In the door of a machine's service cabinet, an opening of 103 x 208 mm must be closed by a plate that carries four devices, each with a 22 mm threaded barrel and a 29 mm ring nut behind. From the opening's centre, seen from the front, they sit at -0.5 across and 81 up (a heater socket), at -30.5 and 29.5 across and 33 up (two 110 V outlets), and at -0.5 across and 45 down (an air lubricator, 74 mm wide). The door has six M4 holes, 56.5 mm to each side, at 106 up, level and 106 down. People push and pull plugs daily, the plate must be earthed by a welded tab, and 120 are made a year.

Plugs load the plate, and it has to take a welded earth tab. Aluminium 5052-H32 is stiff enough at this size, welds well and does not rust where paint chips.

The plate is 125 x 224 mm and overlaps the opening by 11 mm at the sides and 8 mm at top and bottom. It is laser-cut from 4.76 mm sheet with its device and screw holes. The four device holes are 22.5 mm, so the barrels slip in; the outlets' nuts stay at least 6 mm inside the opening.

The front is then milled down to 3.04 mm within a 2.5 mm rim. Round each of the six screws a pad keeps the full thickness, so the heads bear on solid metal level with the rim. The lubricator, the widest device, fits between the middle and lower pads.

The tab's place on the back is masked in painting, so that it can be welded to bare metal.

CAD program (CadQuery, mm):

```python
"""Socket panel, placed as in the machine: the opening's centre is at x = -286.5, z = 1154, on the door's face at y = 327.
Z is up, and the panel's front looks to -Y."""

import cadquery as cq

CABINET_Y = (327, 620)
PANEL_T = 3.04
PANEL_RIM_T = 4.76
PANEL_RIM_W = 2.5
PANEL_Y = CABINET_Y[0] - PANEL_T
LOWER_PANEL = ((224, 349), (1042, 1266))
HEATER_SOCKET, OUTLETS, LUBRICATOR = (-287, 1235), [(-317, 1187), (-257, 1187)], (-287, 1109)
CLEARANCE = {2: 2.4, 3: 3.4, 4: 4.5, 5: 5.5, 6: 6.6, 8: 9, 10: 11, 12: 13.5, 16: 17.5}

side = -1
devices = [HEATER_SOCKET, *OUTLETS, LUBRICATOR]

(x0, x1), (z0, z1) = LOWER_PANEL
width, height = x1 - x0, z1 - z0
front = CABINET_Y[0] - PANEL_RIM_T
center = (side * (x0 + x1) / 2, front, (z0 + z1) / 2)
screw_grid = (width - 12, (height - 12) / 2, 2, 3)

plate = (
    cq.Workplane("XZ", origin=center)
    .rect(width, height)
    .extrude(-PANEL_RIM_T)
    .edges("|Y")
    .fillet(5)
)

# The sunk face of a panel, inside its rim and the bosses of its screws.
bosses = (
    cq.Workplane("XZ", origin=center)
    .rarray(*screw_grid)
    .rect(12, 12)
    .extrude(-PANEL_T)
)
field = (
    cq.Workplane("XZ", origin=center)
    .rect(width - 2 * PANEL_RIM_W, height - 2 * PANEL_RIM_W)
    .extrude(-(PANEL_Y - front))
    .cut(bosses)
    .edges("|Y and (not (<X or >X or <Z or >Z))")
    .fillet(5.5)
    .edges("|Y and (<X or >X or <Z or >Z)")
    .fillet(3.3)
)

screw_holes = (
    cq.Workplane("XZ", origin=center)
    .rarray(*screw_grid)
    .circle(CLEARANCE[4] / 2)
    .extrude(-PANEL_RIM_T)
)
device_holes = (
    cq.Workplane("XZ", origin=(0, front, 0))
    .pushPoints(devices)
    .circle(22.5 / 2)  # 22 hole
    .extrude(-PANEL_RIM_T)
)

result = plate.cut(field).cut(screw_holes).cut(device_holes)
```
